- Job: encloses a floor robot's cleaning roller, carries its drive, and leads dirt to the bin. Origin on the floor under the robot's middle; x left, y aft, z up, in mm.
- Roller: axis y -33, z 20; sweeps 20.9 radius, 130 long. Left end: ball bearing 10 x 19 x 5, inner face at x 72. Right end: a 12 mm square block, x -76 to -67.3, entering from below.
- Gear motor: 25 across, face at x 70, axis near y -73.2, z 29; 7 mm boss, two M3 screws 17 apart vertically. It needs 0.6 of travel each way in y for its belt, which pulls 16 N at stall.
- Bin inlet: 70 x 14, centred at z 34; a foam gasket with a 4.5 web sits on a face at y -5.3.
- Chassis: floor at z 11.5, open under the roller, its block and the bearing (there y -45.5 to -20.5, as far as x 86.4); a keeper at x 86.4 stops the roller's pulley, and the bearing behind it, from working outward; 2.6-screw bosses, 5.7 across, tops at z 19, at (-78, -51), (-78, -15), (76, -14), (66.5, -93).
- Circuit board above: underside z 56, screws at (±60, -33).
- Dust and hair; 60,000 a year.

Belt tension depends on the distance between motor and bearing, so I put both seats in one moulding. I expect ABS with 2 mm walls to be stiff enough for a 16 N belt pull.

The tunnel is a half circle of 22.5 mm radius, 1.6 mm clear of the bristles, on legs that spread by 1 degree so the core draws downward. The bearing sits in an 18.96 mm bore, a light press, against a shoulder. The motor's boss and screws pass through slots that give 0.6 mm of travel each way.

At the other end a notch open below lets the roller's block rise into place.

The mouth is 70 x 14 with a flat face as wide as its gasket. Mouth, bearing seat and motor face lie across the main draw, but one slide serves the last two; two slides are cheaper than separate brackets to line up.

Four hollow cups stand over the chassis bosses and locate the housing, and two posts on top of the tunnel help to carry the board.

The model, in FreeCAD:

```python
"""Roller housing."""

import math

import FreeCAD as App
import Part
from FreeCAD import Vector

SIDES = (1, -1)  # left, right
DRAFT = 0.6
WALL, THIN = 2.5, 2.0
FLOOR_Z = 9
INSIDE_Z = FLOOR_Z + WALL
MOTOR_SCREW_PITCH = 17
ROLLER_Y = -33
ROLLER_Z = 20
TUNNEL_R = 22.5
TUNNEL_X = (-72, 70)
BELT_SET = 0.6
ROLLER_MOTOR_Y = -73.2
ROLLER_MOTOR_Z = 29
TUNNEL_SCREWS, CUP_Z = ((-78, -51), (-78, -15), (76, -14), (66.5, -93)), 19
BLOCK_SIZE = 12
INLET = (70, 14)
INLET_Z = 34
INLET_FACE_Y = -5.3
GASKET_WEB = 4.5
MAIN_Z = 56
MAIN_SCREWS = [(s * x, y) for x, y in ((69, -106), (60, ROLLER_Y)) for s in SIDES]
PILOT, CLEAR = {2.2: 1.8, 2.6: 2.1, 2.9: 2.35}, {2.2: 2.5, 2.6: 2.9, 2.9: 3.3}
TO_REAR = App.Placement(Vector(0, 0, 0), App.Rotation(Vector(0, 1, 1), 180))  # local z along +y, local y up
TO_LEFT = App.Placement(Vector(0, 0, 0), App.Rotation(Vector(1, 1, 1), 120))  # local z along +x, local y up


def polar(r, angle):
    return Vector(r * math.cos(math.radians(angle)), r * math.sin(math.radians(angle)), 0)


def lean(height):
    """How far a drafted wall leans over that height."""
    return height * math.tan(math.radians(DRAFT))


def placed(placement, shape):
    return shape.transformed(placement.toMatrix())


def hull(*circles):
    """The outline round circles (x, y, r), given anticlockwise."""
    pairs = list(zip(circles, circles[1:] + circles[:1]))
    normals = [math.degrees(math.atan2(b[1] - a[1], b[0] - a[0]) - math.acos((a[2] - b[2]) / math.dist(a[:2], b[:2]))) for a, b in pairs]
    on = lambda c, angle: Vector(c[0], c[1], 0) + polar(c[2], angle)
    edges = []
    for k, (a, b) in enumerate(pairs):
        middle = normals[k - 1] + (normals[k] - normals[k - 1]) % 360 / 2
        edges.append(Part.Arc(on(a, normals[k - 1]), on(a, middle), on(a, normals[k])).toShape())
        edges.append(Part.LineSegment(on(a, normals[k]), on(b, normals[k])).toShape())
    return Part.Wire(edges)


def rectangle(x0, x1, y0, y1, r=0):
    if r:
        return hull((x1 - r, y0 + r, r), (x1 - r, y1 - r, r), (x0 + r, y1 - r, r), (x0 + r, y0 + r, r))
    return Part.makePolygon([Vector(x0, y0, 0), Vector(x1, y0, 0), Vector(x1, y1, 0), Vector(x0, y1, 0), Vector(x0, y0, 0)])


def centred(size, x=0, y=0, grow=0):
    return x - size[0] / 2 - grow, x + size[0] / 2 + grow, y - size[1] / 2 - grow, y + size[1] / 2 + grow


def block(x0, x1, y0, y1, z0, z1, r=0):
    """The rectangle at z0, narrowing toward z1."""
    inset = lean(abs(z1 - z0))
    start = rectangle(x0, x1, y0, y1, r)
    end = rectangle(x0 + inset, x1 - inset, y0 + inset, y1 - inset, r - inset if r else 0)
    return Part.makeLoft([start.translated(Vector(0, 0, z0)), end.translated(Vector(0, 0, z1))], True, True)


def box(x0, x1, y0, y1, z0, z1):
    return Part.makeBox(x1 - x0, y1 - y0, z1 - z0, Vector(x0, y0, z0))


def peg(x, y, z0, z1, d):
    """A boss or a cored hole, d across at z0 and narrowing toward z1."""
    height = z1 - z0
    return Part.makeCone(d / 2, d / 2 - lean(height), height, Vector(x, y, z0))


def rod(x, y, z0, z1, d):
    return Part.makeCylinder(d / 2, z1 - z0, Vector(x, y, z0))


def pilot(x, y, z0, z1, screw):
    """A cored hole for a thread-forming screw, going down from z0 with its lead-in there."""
    depth, d, down = z0 - z1, PILOT[screw], Vector(0, 0, -1)
    lead_in = Part.makeCone(d / 2 + 0.4, d / 2, 0.5, Vector(x, y, z0), down)
    return lead_in.fuse(Part.makeCone(d / 2, d / 2 - lean(depth), depth - 0.5, Vector(x, y, z0 - 0.5), down))


def arch(y, z, r, z0, x0, x1):
    """A half circle on legs that spread down to z0, drawn from x0 to x1."""
    spread = math.radians(1)
    dy, dz = r * math.cos(spread), r * math.sin(spread)
    foot = dy + (z + dz - z0) * math.tan(spread)
    right, left = Vector(x0, y + dy, z + dz), Vector(x0, y - dy, z + dz)
    left_foot, right_foot = Vector(x0, y - foot, z0), Vector(x0, y + foot, z0)
    wire = Part.Wire([
        Part.Arc(right, Vector(x0, y, z + r), left).toShape(),
        Part.LineSegment(left, left_foot).toShape(),
        Part.LineSegment(left_foot, right_foot).toShape(),
        Part.LineSegment(right_foot, right).toShape(),
    ])
    return Part.Face(wire).extrude(Vector(x1 - x0, 0, 0))


ROLLER_PLACE = App.Placement(Vector(0, ROLLER_Y, ROLLER_Z), TO_LEFT.Rotation)
ROLLER_MOTOR_PLACE = App.Placement(Vector(0, ROLLER_MOTOR_Y, ROLLER_MOTOR_Z), TO_LEFT.Rotation)


def tunnel_room():
    room = arch(ROLLER_Y, ROLLER_Z, TUNNEL_R, INSIDE_Z, -99, 99).common(block(*TUNNEL_X, -99, 99, INSIDE_Z, 60))
    return room.fuse(block(-38, 38, ROLLER_Y - 1, ROLLER_Y + TUNNEL_R + 0.3, INSIDE_Z, ROLLER_Z + TUNNEL_R + 0.5))


def tunnel_mouth():
    return placed(TO_REAR, block(*centred(INLET, 0, INLET_Z), INLET_FACE_Y, ROLLER_Y + TUNNEL_R - 2, 2))


def idle_notch():
    return block(*centred((8, BLOCK_SIZE + 0.6), TUNNEL_X[0], ROLLER_Y), INSIDE_Z, ROLLER_Z + BLOCK_SIZE / 2 + 0.1)


def screw_cup(x, y):
    """It stands over a boss of the chassis."""
    return peg(x, y, INSIDE_Z, CUP_Z + THIN, 9.6)


def cup_hollow(x, y):
    return peg(x, y, INSIDE_Z, CUP_Z, 6.1).fuse(rod(x, y, CUP_Z, CUP_Z + THIN, CLEAR[2.6]))


(x0, x1), apex = TUNNEL_X, ROLLER_Z + TUNNEL_R + THIN
part = arch(ROLLER_Y, ROLLER_Z, TUNNEL_R + THIN, INSIDE_Z, -99, 99)
part = part.common(block(x0 - THIN, x1 + THIN, -99, 99, INSIDE_Z, 60))
# The mouth toward the bin
part = part.fuse(block(-40, 40, ROLLER_Y - 3, ROLLER_Y + TUNNEL_R + THIN + 0.3, INSIDE_Z, apex + 0.5)).removeSplitter()
part = part.fuse(placed(TO_REAR, block(*centred(INLET, 0, INLET_Z, GASKET_WEB), ROLLER_Y + TUNNEL_R + 1, INLET_FACE_Y, 2))).removeSplitter()
# The motor's plate and the bearing's boss
plate = arch(ROLLER_MOTOR_Y, ROLLER_MOTOR_Z, 14, INSIDE_Z, x1, x1 + THIN)
plate = plate.fuse(block(x1, x1 + THIN, ROLLER_MOTOR_Y, ROLLER_Y - 15, INSIDE_Z, ROLLER_MOTOR_Z + 4))
part = part.fuse(plate).removeSplitter()
part = part.fuse(placed(ROLLER_PLACE, peg(0, 0, x1, x1 + THIN + 5, 21.9))).removeSplitter()
part = part.fuse([screw_cup(x, y) for x, y in TUNNEL_SCREWS] + [peg(x, y, apex - 1, MAIN_Z, 5.7) for x, y in MAIN_SCREWS[2:]]).removeSplitter()
part = part.fuse(box(x1 - 3, x1 + THIN, TUNNEL_SCREWS[3][1], ROLLER_MOTOR_Y - 11, INSIDE_Z, INSIDE_Z + 2.8)).removeSplitter()
part = part.cut([tunnel_room()] + [cup_hollow(x, y) for x, y in TUNNEL_SCREWS] + [pilot(x, y, MAIN_Z, apex + 0.5, 2.6) for x, y in MAIN_SCREWS[2:]])
part = part.cut([tunnel_mouth(), idle_notch()])
part = part.cut([placed(ROLLER_PLACE, rod(0, 0, x1 + THIN, x1 + THIN + 5, 18.96)), placed(ROLLER_PLACE, rod(0, 0, x1 - 1, x1 + THIN, 16))])  # 6800 bearing
slots = [hull((-BELT_SET, up, d / 2), (BELT_SET, up, d / 2)) for up, d in ((0, 7.3), (MOTOR_SCREW_PITCH / 2, 3.3), (-MOTOR_SCREW_PITCH / 2, 3.3))]
part = part.cut([placed(ROLLER_MOTOR_PLACE, Part.Face(slot.translated(Vector(0, 0, x1))).extrude(Vector(0, 0, THIN))) for slot in slots])

result = part.removeSplitter()
Part.show(result)
```
